For a decorative train on a wall clock: a gear that turns in full view and passes motion on.

- Used in two places, 40,000 a year.
- Place A: meshes with a 68-tooth gear at 66 mm between axes and a 44-tooth gear at 54 mm. Place B: meshes with a 64-tooth gear at 64 mm.
- Mates are module 1, 20 degrees, with teeth 3 mm wide starting at the gear's seat, and thinned for 0.5 mm of backlash per pair.
- Seat (datum): the top of an 8 mm post. A 5.8 mm pin rises from it, with a 12 mm head whose underside is 6.4 mm up.
- The fixed floor is 3.1 mm below the seat. In both places the edge of another gear sweeps 10.6 mm above the seat.
- Tooth force 0.05 N at most, 3.5 rpm, months without a stop.
- It should look pierced and light. Indoors.

The centre distances settle the teeth: 2 x 66 - 68 = 64, and the other two pairs agree. With 0.05 N on a tooth, strength is no issue, so I choose ABS, moulded and painted with the bore masked.

The teeth are 3 mm wide on a 2 mm web. Backlash of 0.5 mm allows for play on the pins and for paint, which takes 0.16 mm where both gears of a pair are painted.

The hub is 6 mm long under a head 6.4 mm up, which leaves 0.4 mm of end float. Its 6 mm bore has 0.2 mm of play on the pin. The 10 mm hub hides under the 12 mm head.

Six 14 mm holes on a 19 mm radius open the web and leave 5 mm between them. Each has a raised eye 1.4 mm wide, level with the teeth's front, so it adds relief but no height.

CAD program (CadQuery, mm):

```python
"""Large gear."""

from math import acos, cos, degrees, pi, radians, sin, tan
import cadquery as cq

MODULE, BACKLASH, PRESSURE_ANGLE = 1, 0.5, 20  # paint takes 0.16 of the backlash
WALL = 2
DRAFT = 1
FACE_W = 3
HUB_D = 10
HUB_L = 6
RING_H = 1
LARGE = 64
HOLES = 6  # in each gear; their diameter and the radius they stand on:
LARGE_HOLES = (14, 19)
EYE_W = 1.4
PIN_BORE = 6


def polar(r, angle):
    return r * cos(radians(angle)), r * sin(radians(angle))


def involute_gear(module, teeth, backlash):
    """Spur gear outline with a tooth on +x."""
    pitch_r, pressure = module * teeth / 2, radians(PRESSURE_ANGLE)
    base_r, root_r, tip_r = pitch_r * cos(pressure), pitch_r - 1.25 * module, pitch_r + module

    def half(r):
        roll = acos(min(1, base_r / r))
        return degrees((pi * module - backlash) / 4 / pitch_r + tan(pressure) - pressure - tan(roll) + roll)

    outline = cq.Workplane("XY").moveTo(*polar(root_r, half(root_r) - 360 / teeth))
    for i in range(teeth):
        mid = i * 360 / teeth
        outline = (
            outline.lineTo(*polar(root_r, mid - half(root_r)))
            .threePointArc(polar(pitch_r, mid - half(pitch_r)), polar(tip_r, mid - half(tip_r)))
            .lineTo(*polar(tip_r, mid + half(tip_r)))
            .threePointArc(polar(pitch_r, mid + half(pitch_r)), polar(root_r, mid + half(root_r)))
        )
    return outline.close()


def bead(outer_r, inner_r, level, height):
    """Raised ring with sloping sides."""
    return (
        cq.Workplane("XZ")
        .polyline([
            (inner_r, level),
            (outer_r, level),
            (outer_r - 0.2, level + height),
            (inner_r + 0.2, level + height),
        ])
        .close()
        .revolve(360, (0, 0, 0), (0, 1, 0))
    )


def pierced_gear(teeth, holes, hub_d=HUB_D, hub_l=HUB_L, bore=PIN_BORE):
    """Toothed rim on a web with six holes."""
    base = cq.Workplane("XY")
    web = base.workplane(offset=WALL)
    return (
        involute_gear(MODULE, teeth, BACKLASH)
        .extrude(FACE_W)
        .cut(web.circle(MODULE * teeth / 2 - 3).extrude(FACE_W))
        .union(web.circle(hub_d / 2).extrude(hub_l - WALL, taper=DRAFT))
        .cut(cq.Workplane("XY").polarArray(holes[1], 0, 360, HOLES).circle(holes[0] / 2).extrude(hub_l))
        .cut(cq.Workplane("XY").circle(bore / 2).extrude(hub_l))
    )


hole_d, pitch_r = LARGE_HOLES
eye = bead(hole_d / 2 + EYE_W, hole_d / 2, WALL, RING_H)
eyes = (
    cq.Workplane("XY")
    .polarArray(pitch_r, 0, 360, HOLES)
    .eachpoint(lambda place: eye.val().moved(place))
)
gear = pierced_gear(LARGE, LARGE_HOLES).union(eyes)

result = gear
```
